The hollow platform of a battery toy needs a closure that keeps children's fingers off the soldered joints inside.

Heights are from the table. The platform's skirt is 136.8 mm square inside at its foot, with 7.4 mm corner radii, and narrows upward by 0.6 degrees a side. On each side a panel wall steps about 1.8 mm inward from 1.9 mm height upward. Four screw bosses, 4.8 mm across, end at 18.4 mm height, at (±45.5, ±59.5) from the centre. Each has a 1.8 mm pilot hole 8 mm deep for an ST2.2 x 8 screw with a 4.2 mm head. Solder tails hang down to 5.9 mm.

The skirt, not this piece, must stand on the table, and no seam should show from the side. Volume is 60,000 a year.

The closure has to lie inside the skirt, so it is a plate 136.2 mm square, 0.3 mm clear all round, carried 0.2 mm off the table. At 1.5 mm thick its rim stays under the panel walls that begin at 1.9 mm.

A flat plate this wide need only warp by 0.2 mm to touch the table. The middle 104 mm is therefore dished upward by 1.8 mm at constant thickness, which stiffens it and still leaves 2.4 mm under the solder tails.

The bosses end far above the plate, and an 8 mm screw cannot bridge that distance. Four hollow cups rise to meet them. The screw head sits deep inside on a 1.5 mm floor, leaving 6.5 mm of screw in the boss. The cups taper by 1 degree, so the injection-moulded ABS piece leaves the tool in a straight pull.

The part in CadQuery (millimetres):

```python
"""Base bottom. Shuts in the cell leads. It lies inside the skirt; its dished middle stiffens it and stays clear of the table. Its underside is z = 0, which lies BOTTOM_Z above the table"""

from math import radians, tan
import cadquery as cq

WALL = 1.6  # the platform's skirt
THIN = 1.4  # the cups' walls
CLEAR_D = 2.4
BASE_W = 140
BASE_R = 9
BOTTOM_Z, BOTTOM_T, BOTTOM_GAP = 0.2, 1.5, 0.3
DISH_W, DISH_H = 104, 1.8  # the bottom's raised middle
BOTTOM_SCREWS = [(x * 45.5, y * 59.5) for x in (-1, 1) for y in (-1, 1)]
BOTTOM_BOSS_Z, CUP_D = 18.4, 8.2


def slope(height, angle):
    return height * tan(radians(angle))


def drafted(z, width, radius, amount, angle):
    """A rounded square plate that stands on the level z; its sides close in by the draft angle."""
    outline = cq.Sketch().rect(width, width).vertices().fillet(radius)
    return cq.Workplane("XY", origin=(0, 0, z)).placeSketch(outline).extrude(amount, taper=angle)


BOTTOM_W = BASE_W - 2 * (WALL + BOTTOM_GAP)


def bottom_dish(z, grow):
    return drafted(z, DISH_W + 2 * grow, BASE_R + grow, DISH_H, 45)


top = BOTTOM_BOSS_Z - BOTTOM_Z
bosses = (
    cq.Workplane("XY", origin=(0, 0, BOTTOM_T))
    .pushPoints(BOTTOM_SCREWS)
    .circle(CUP_D / 2)
    .extrude(top - BOTTOM_T, taper=1)
)
cups = (
    cq.Workplane("XY")
    .pushPoints(BOTTOM_SCREWS)
    .circle((CUP_D - 2 * THIN + 0.1) / 2)
    .extrude(top - BOTTOM_T, taper=1)
)
screw_holes = cq.Workplane("XY").pushPoints(BOTTOM_SCREWS).circle(CLEAR_D / 2).extrude(top)

result = (
    drafted(0, BOTTOM_W, BASE_R - WALL, BOTTOM_T, 3)
    .union(bottom_dish(BOTTOM_T, slope(BOTTOM_T, 22.5)))
    .cut(bottom_dish(0, 0))
    .union(bosses)
    .cut(cups)
    .cut(screw_holes)
)
```
